The moving end of an energy chain needs a support on a robot's track carriage. Put the datum on the carriage's top face, x along the track; the chain arrives from -x.

The chain's end clamp is 30 mm long, 120 mm wide and 48 mm high. Its underside sits 286 mm up, centred at x = -65, and two M5 screws at y = ±54 hold it from above. The carriage offers two M8 threads at x = 44, y = ±40. Beams 80 mm high stand to either side, with faces at y = -78 and y = 70.

An 8 mm gusset will be welded under the overhang near one edge, from y = -63 to y = -55. It is a piece of its own; the model below is the sheet alone. Chain and cables weigh about 6 kg, but allow 200 N in any direction for jerks and snags. Spatter falls here. One per station, 200 a year.

Foot, upright and overhang can all come from one strip, so this is a single S235 sheet, laser cut and bent twice. The foot runs toward +x, where its screws can be reached from above, and the top runs toward the chain.

At 130 mm wide it carries the clamp's outer screws and still clears the nearer beam by 5 mm. The sheet is 8 mm thick: 200 N at the clamp's mid-height, 24 mm above the top, gives 200 x 0.31 = 62 N m at the foot. Over 130 x 8² / 6 = 1,387 mm³ that is 45 MPa.

The bends have a 10 mm inner radius. The foot is 62 mm long, which puts its two 9 mm holes clear of the bend, so the M8 heads sit flat. The top reaches 100 mm back and is tapped M5 for the clamp, since nuts underneath would be awkward to hold. The gusset covers 1.5 mm of the thread at y = -54. Tap that hole before welding, stop the gusset's inner weld 10 mm short of it on either side, and choose screws that end within the 8 mm sheet. A 56 mm hole pierces the upright.

The part in CadQuery (millimetres):

```python
"""Chain tower."""

import cadquery as cq

CLEAR = {3: 3.4, 4: 4.5, 5: 5.5, 6: 6.6, 8: 9, 10: 11, 12: 13.5, 16: 17.5}  # ISO 273 medium
TRACK_TUBE = 100
TRACK_LIFT = 68
TRACK_FOOT = (100, 700, 20)
TRACK_TOP = TRACK_LIFT + TRACK_FOOT[2] + TRACK_TUBE
SEAT_T = 12
SEAT_SOLE_T = 8
GROUT_T = 2
RAIL_Z = TRACK_TOP + SEAT_SOLE_T + GROUT_T + SEAT_T
RUNNER = (84, 48, 40)
CARRIAGE_T = 20
RUNNER_SEAT = (112, 3)  # length and depth; milled after welding
CARRIAGE_Z = RAIL_Z + RUNNER[2] - RUNNER_SEAT[1]
CARRIAGE_TOP = CARRIAGE_Z + CARRIAGE_T
CHAIN_H = 48
CHAIN_R = 180
CHAIN_ENDS = (-490, -330)
TRAY_T = 5
COMB_L = 30
COMB_SCREW = 54
CHAIN_Z = TRACK_TOP + TRAY_T + CHAIN_H / 2
TOWER_X, TOWER_W, TOWER_T, TOWER_REACH, TOWER_FOOT = -250, 130, 8, 100, 62
TOWER_H = CHAIN_Z + 2 * CHAIN_R - CHAIN_H / 2 - CARRIAGE_TOP


def both(v):
    return (-v, v)


TOWER_SCREWS = [(44, y) for y in both(40)]
COMB_HOLES = [(CHAIN_ENDS[1] + COMB_L / 2 - TOWER_X, y) for y in both(COMB_SCREW)]

t = TOWER_T
inner, outer = 1.25 * t, 2.25 * t  # bend radii

tower = (
    cq.Workplane("XZ")
    .moveTo(TOWER_FOOT, 0)
    .lineTo(outer, 0)
    .tangentArcPoint((0, outer), relative=False)
    .lineTo(0, TOWER_H - t - inner)
    .tangentArcPoint((-inner, TOWER_H - t), relative=False)
    .lineTo(-TOWER_REACH, TOWER_H - t)
    .lineTo(-TOWER_REACH, TOWER_H)
    .lineTo(t - outer, TOWER_H)
    .tangentArcPoint((t, TOWER_H - outer), relative=False)
    .lineTo(t, t + inner)
    .tangentArcPoint((t + inner, t), relative=False)
    .lineTo(TOWER_FOOT, t)
    .close()
    .extrude(TOWER_W / 2, both=True)
)
tower = (
    tower.copyWorkplane(cq.Workplane("XY", origin=(0, 0, t)))
    .pushPoints(TOWER_SCREWS)
    .hole(CLEAR[8], t)
)
tower = (
    tower.copyWorkplane(cq.Workplane("XY", origin=(0, 0, TOWER_H)))
    .pushPoints(COMB_HOLES)
    .hole(5, t)
)
tower = (
    tower.copyWorkplane(cq.Workplane("YZ", origin=(t, 0, TOWER_H - 75)))
    .pushPoints([(0, 0)])
    .hole(56, t)
)

result = tower
```
